- Guards the leads through the hollow centre of a robot joint, and carries the output's rotation back to an encoder.
- Datum: the shoulder at the front of the output flange's bore; distances run rearward.
- Output flange: bore 12.015 mm, 18.5 mm long; an M2.5 set screw points inward at 2 mm.
- A rubber seal lip for a 12 mm shaft runs between 27.5 and 30.5 mm. It turns with the motor at 3,000 rpm.
- The motor shaft surrounds the tube from 30.5 to 69.3 mm, with a 13 mm bore. It must never touch.
- Encoder magnet ring: bore 11.42 mm, 1.3 mm thick, rear face at 71.9 mm.
- Inside pass two 1.4 mm leads and one of 1.8 mm, with plugs up to 8 × 2 mm.
- Tube and ring must come out rearward together.
- Grease in front of the seal, dry behind; 600 a year.

The seal lip settles the surface: it rubs at π × 0.012 × 50 = 1.9 m/s and needs a track of about 45 HRC. I take stainless 304, turned from tube, but bare it has only some 200 HB: the lip would wear a groove and let grease through to the dry side. So the tube has a track from 26 to 32 mm behind the datum, 1.5 mm beyond the seal at each end: turned down to 11.9 mm, hard-chromed to over 12 mm and plunge-ground back to 12 mm. That leaves 0.05 mm of chrome at some 900 HV, about twice the hardness of 45 HRC. The model below shows the steel before chroming.

Outside 12 mm and bore 10 mm leave a 1 mm wall and let an 8 × 2 mm plug through, whose diagonal is 8.2 mm. The gap to the motor shaft is 0.5 mm all round. Play of 0.015 mm over the 18.5 mm seat can swing the free end 0.015 × 71.9/18.5 = 0.06 mm, so it stays clear.

The set screw presses on a flat 2.5 mm long and 0.2 mm deep. Any burr it raises stays below the 12 mm surface, and the tube still slides out.

At the rear the diameter steps down to 11.4 mm. The magnet ring is bonded against that step, so the tube's length sets the ring's distance from its sensor. Nothing behind the flange is wider than 12 mm except the ring, which leaves rearward.

CAD program (FreeCAD, mm):

```python
"""Large wire tube. The brief's datum lies at z = 4 here, and rearward is toward -z."""

import FreeCAD as App
import Part
from FreeCAD import Vector

LEAD_IN = 0.3
PILOT, GLAND = 2, 0.8  # the length of each pilot in the stack, O-ring room
BULKHEAD = 1.5
SEAL_W = 3
TUBE_SCREW_Z = 2
TUBE_FLAT = (2.5, 0.2)
TUBE_TRACK = (0.05, 1.5)  # for the seal's lip: depth, which hard chrome fills up again, and length beyond the seal at each end
TUBE_STOP = 4
OUTPUT_RING_T = 1.3
OUTPUT_GAP = 1.4
ENCODER_ROOM = 4.4


class Module:
    def __init__(self, race, lip, clamp, cup, teeth_w, tube, stator, overhang, brake):
        self.race = race  # crossed roller bearing: bore, outside, width
        self.lip = lip  # before it
        self.clamp = clamp  # thickness of the ring nut on its inner ring
        self.cup = cup  # length of the flexspline
        self.teeth_w = teeth_w
        self.tube = tube  # outside; the wall is 1
        self.stator = stator  # bore, outside, length
        self.overhang = overhang  # of the windings
        self.brake = brake  # outside, length

    race_back = property(lambda m: -m.lip - m.race[2])
    cup_top = property(lambda m: m.race_back - m.clamp)
    cup_end = property(lambda m: m.cup_top - m.cup)
    shaft_front = property(lambda m: m.cup_end + m.teeth_w - SEAL_W / 2)
    bulkhead = property(lambda m: m.cup_end - GLAND)
    stack_front = property(lambda m: m.bulkhead - BULKHEAD - 1 - m.overhang)
    stack_back = property(lambda m: m.stack_front - m.stator[2])
    winding_end = property(lambda m: m.stack_back - m.overhang)
    cap_face = property(lambda m: m.winding_end - 0.6)
    cap_seat = property(lambda m: m.cap_face - PILOT)
    brake_back = property(lambda m: m.cap_seat - m.brake[1])
    board_seat = property(lambda m: m.brake_back - ENCODER_ROOM)
    ring_face = property(lambda m: m.board_seat + OUTPUT_GAP)


LARGE = Module(race=(30, 46, 8), lip=1.5, clamp=3.5, cup=18, teeth_w=6, tube=12, stator=(34, 48, 11), overhang=4, brake=(38, 9))


def chamfered(profile):
    """A turned profile of (diameter, z) or (diameter, z, chamfer) as points (radius, 0, z)."""
    points, out = [Vector(p[0] / 2, 0, p[1]) for p in profile], []
    for k, (p, given) in enumerate(zip(points, profile)):
        beside = (points[k - 1], points[(k + 1) % len(points)])
        out += [p + (q - p).normalize() * given[2] for q in beside] if len(given) > 2 else [p]
    return out


def turned(profile):
    """The profile revolved about z."""
    points = chamfered(profile)
    face = Part.Face(Part.makePolygon(points + [points[0]]))
    return face.revolve(Vector(0, 0, 0), Vector(0, 0, 1), 360)


def ring_seat(m):
    return m.tube - 0.6


def wire_tube_profile(m):
    """The output's encoder ring stands on the shoulder at its rear end. With the set screw slack, the two draw out backward as one."""
    bore, shoulder = m.tube - 2, m.ring_face + OUTPUT_RING_T
    deep, beyond = TUBE_TRACK
    track, front, back = m.tube - 2 * deep, m.shaft_front + SEAL_W + beyond, m.shaft_front - beyond
    return [(bore, TUBE_STOP, 0.2), (m.tube, TUBE_STOP, LEAD_IN), (m.tube, front), (track, front), (track, back), (m.tube, back), (m.tube, shoulder, 0.1), (ring_seat(m), shoulder), (ring_seat(m), m.ring_face, 0.15), (bore, m.ring_face, LEAD_IN)]


m = LARGE

wide, deep = TUBE_FLAT
tube = turned(wire_tube_profile(m))
flat = Part.makeBox(m.tube, 2 * deep, wide, Vector(-m.tube / 2, m.tube / 2 - deep, TUBE_SCREW_Z - wide / 2))

result = tube.cut(flat)
Part.show(result)
```
